Three identical shafts per reducer, 15,000 a year, swing two discs in opposite directions. Measure from the output end.

Tapered bearings with 30 mm bores sit at 0 to 20 and 62 to 82, pressed on, each against a 2 mm hard washer. Between the washers, from 22 to 60, two roller sets of 38 mm bore run directly on the shaft, one per disc, 19 mm each. The throw is 2.2 mm, opposed. Each set carries up to 14 kN, 64 in a crash.

A gear slides on behind the second bearing: a 30 mm pilot bore from 82 to 93, then a spline hub to JIS D 2001, 30 × 22 × 1.25, from 95 to 101.5, held by a 30 × 1.5 circlip. Nothing may pass 113. The gear has one shallow spline gap, which must line up with the second throw; its floor is a flat 14.4 mm from the axis that also fills the near corners of the two gaps beside it. The gear drives with 32 N m, 117 in a crash.

The rollers run on the shaft itself, so the eccentrics are raceways: 16MnCr5, forged, carburised all over and ground. Both are 38 mm in diameter and sit directly side by side, so a roller set can slide on from each end.

The journals are 30.02 mm for the pressed cones, with undercuts at the shoulders so that the washers seat flat. The gear's pilot is 29.99 mm, for a sliding fit.

Between pilot and spline the shaft necks down to 26 mm, just below the spline's 26.4 mm root, so the hob can run out. Even at 117 N m the neck sees only 16 × 117,000 / (π × 26³) = 34 MPa.

One spline tooth is topped by a flat 14.3 mm from the axis, on the side of the second throw. The flat also takes 0.2 mm off the near tip corners of the two teeth beside it; left whole, they would foul the gear's flat by 0.1 mm. The gear's shallow gap passes over no other tooth, so every gear goes on in the same phase.

The model, in build123d:

```python
"""Crankshaft. Along z from its output end. The first eccentric points along +x; the second one and the topped spline tooth along -x."""

from math import acos, cos, degrees, pi, radians, sin, tan
from build123d import *

EDGE = 0.5
SLIP = 0.01                     # comes off a pilot that a hub slides onto
PRESS = 0.02                    # goes on a journal that a cone is pressed onto
THROW = 2.2
DISCS_FROM, DISC_PITCH = 47, 19
DISCS_TO = DISCS_FROM + 2 * DISC_PITCH
DRILL_POINT = 140
JOURNAL_D = 30
TAPER_W = 20
ECCENTRIC_D = 38
UNDERCUT_R, UNDERCUT_DEPTH, UNDERCUT_W = 0.6, 0.3, 2.5  # DIN 509 E at both journals
WASHER_T = 2
CRANK_FROM, CRANK_TO = DISCS_FROM - WASHER_T - TAPER_W, 130
REAR_CUP = DISCS_TO + WASHER_T + TAPER_W
CRANK_L = CRANK_TO - CRANK_FROM
CENTRE_HOLE_D, CENTRE_MOUTH_D, CENTRE_HOLE_DEPTH = 2.5, 5.5, 6
END_RECESS_D, END_RECESS_DEPTH = 22, 1
GEAR_GROOVE_D = 28.6
GEAR_GROOVE_W = 1.6
PRESSURE_ANGLE = 20
GEAR_FROM = REAR_CUP
HUB_TO = 126.5
HUB_PILOT_D, HUB_PILOT_L = 30, 4                        # a ground pilot behind the spline keeps the gear from rocking
SPLINE_MODULE, SPLINE_TEETH, SPLINE_SHIFT, SPLINE_D = 1.25, 22, 0.8, 29.75      # involute spline JIS D 2001, 30 x 22 x 1.25
SPLINE_BORE, SPLINE_CREST_D, SPLINE_PLAY = 27.5, 29.9, 0.02
SPLINE_FROM, NECK_D, NECK_TAPER = 120, 26, 2            # a neck gives the hob its run-out
NECK_FROM = GEAR_FROM + HUB_PILOT_L
FLAT_R = GEAR_GROOVE_D / 2
LOW = (Align.CENTER, Align.CENTER, Align.MIN)


def polar(r, angle):
    return r * cos(radians(angle)), r * sin(radians(angle))


def section(*points):
    """A closed half section (r, z) in the XZ plane. A point with a third number is reached by an arc of that radius."""
    with BuildSketch(Plane.XZ) as sketch:
        with BuildLine():
            for start, end in zip(points, points[1:] + points[:1]):
                if len(end) == 3:
                    RadiusArc(start[:2], end[:2], end[2])
                else:
                    Line(start[:2], end)
        make_face()
    return sketch.sketch


def point_length(d):
    return d / 2 / tan(radians(DRILL_POINT / 2))


def tooth_flank(module, teeth, shift, thinning, radii):
    """(r, half the tooth's angle) of an involute tooth at each of the radii."""
    pressure = radians(PRESSURE_ANGLE)
    base = module * teeth / 2 * cos(pressure)
    half = (pi / 2 + 2 * shift * tan(pressure) - thinning / module) / teeth + tan(pressure) - pressure
    rolls = [acos(min(base / r, 1)) for r in radii]
    return [(r, degrees(half - tan(roll) + roll)) for r, roll in zip(radii, rolls)]


def tooth_arcs(teeth, flank):
    """Start, middle and end of each arc of the tooth on +x and the gap after it; flank holds root, middle and tip."""
    step, (root, half) = 360 / teeth, flank[0]
    up, down = [polar(r, -h) for r, h in flank], [polar(r, h) for r, h in flank[::-1]]
    return [up, [up[-1], (flank[-1][0], 0), down[0]], down, [down[-1], polar(root, step / 2), polar(root, step - half)]]


def wheel_outline(count, arcs):
    """The arcs of one tooth or lobe, patterned round the axis."""
    with BuildLine() as tooth:
        for arc in arcs:
            ThreePointArc(*arc)
    with BuildSketch() as sketch:
        make_face([edge.rotate(Axis.Z, k * 360 / count) for k in range(count) for edge in tooth.edges()])
    return sketch.sketch


SPLINE_PITCH_R = SPLINE_MODULE * SPLINE_TEETH / 2
SPLINE_ROOT_R = SPLINE_PITCH_R + (SPLINE_SHIFT - 1.25) * SPLINE_MODULE
SHAFT_FLANK = tooth_flank(SPLINE_MODULE, SPLINE_TEETH, SPLINE_SHIFT, SPLINE_PLAY, (SPLINE_ROOT_R, (SPLINE_BORE + SPLINE_D) / 4, SPLINE_CREST_D / 2))


def undercut(shoulder, way, stock=0.0):
    """(r, z) of the crank's undercut, from a journal that lies toward way (+1 or -1) and may have stock on it, to the shoulder."""
    floor, ramp = (JOURNAL_D + PRESS) / 2 - UNDERCUT_DEPTH, 1 / tan(radians(15))
    foot = UNDERCUT_W - UNDERCUT_DEPTH * ramp
    return [(floor + UNDERCUT_DEPTH + stock, shoulder + way * (UNDERCUT_W + stock * ramp)), (floor, shoulder + way * foot),
            (floor, shoulder + way * UNDERCUT_R), (floor + UNDERCUT_R, shoulder, -way * UNDERCUT_R)]


journal, seat, tip, groove = (JOURNAL_D + PRESS) / 2, (HUB_PILOT_D - SLIP) / 2, SPLINE_D / 2, GEAR_GROOVE_D / 2
pilot, mouth = CENTRE_HOLE_D / 2, CENTRE_MOUTH_D / 2
cone, floor = (mouth - pilot) / tan(radians(30)), CRANK_L - END_RECESS_DEPTH
seat_from, neck_from, spline_from, clip = (z - CRANK_FROM for z in (GEAR_FROM, NECK_FROM, SPLINE_FROM, HUB_TO))
neck = [(journal, seat_from - EDGE), (seat, seat_from - EDGE), (seat, neck_from), (NECK_D / 2, neck_from + NECK_TAPER), (NECK_D / 2, spline_from), (tip, spline_from)]
start, foot, corner, top = undercut(DISCS_TO - CRANK_FROM, 1)
undercuts = [*undercut(DISCS_FROM - CRANK_FROM, -1), top[:2], (*corner, UNDERCUT_R), foot, start]
spline = wheel_outline(SPLINE_TEETH, tooth_arcs(SPLINE_TEETH, SHAFT_FLANK))
with BuildPart() as crank:
    revolve(section(
        (0, CENTRE_HOLE_DEPTH + point_length(CENTRE_HOLE_D)), (pilot, CENTRE_HOLE_DEPTH), (pilot, cone), (mouth, 0),
        (journal - EDGE, 0), (journal, EDGE), *undercuts, *neck, (tip, clip), (groove, clip), (groove, clip + GEAR_GROOVE_W), (tip, clip + GEAR_GROOVE_W),
        (tip, CRANK_L - EDGE), (tip - EDGE, CRANK_L),
        (END_RECESS_D / 2 + END_RECESS_DEPTH / 2, CRANK_L), (END_RECESS_D / 2 - END_RECESS_DEPTH / 2, floor), (mouth, floor), (pilot, floor - cone),
        (pilot, floor - CENTRE_HOLE_DEPTH), (0, floor - CENTRE_HOLE_DEPTH - point_length(CENTRE_HOLE_D))), Axis.Z)
    with Locations((THROW, 0, DISCS_FROM - CRANK_FROM), (-THROW, 0, DISCS_FROM + DISC_PITCH - CRANK_FROM)):     # eccentrics
        Cylinder(ECCENTRIC_D / 2, DISC_PITCH, align=LOW)
    rims = crank.edges().filter_by(GeomType.CIRCLE).filter_by(lambda edge: abs(edge.radius - ECCENTRIC_D / 2) < 0.01).group_by(Axis.Z)
    chamfer(rims[0] + rims[-1], EDGE)
    with BuildSketch(Plane.XY.offset(spline_from)):
        Circle(JOURNAL_D)
        add(spline, mode=Mode.SUBTRACT)
        with Locations((-FLAT_R, 0)):
            Rectangle(JOURNAL_D, JOURNAL_D, align=(Align.MAX, Align.CENTER))
    extrude(amount=CRANK_L - spline_from, mode=Mode.SUBTRACT)

result = crank.part
```
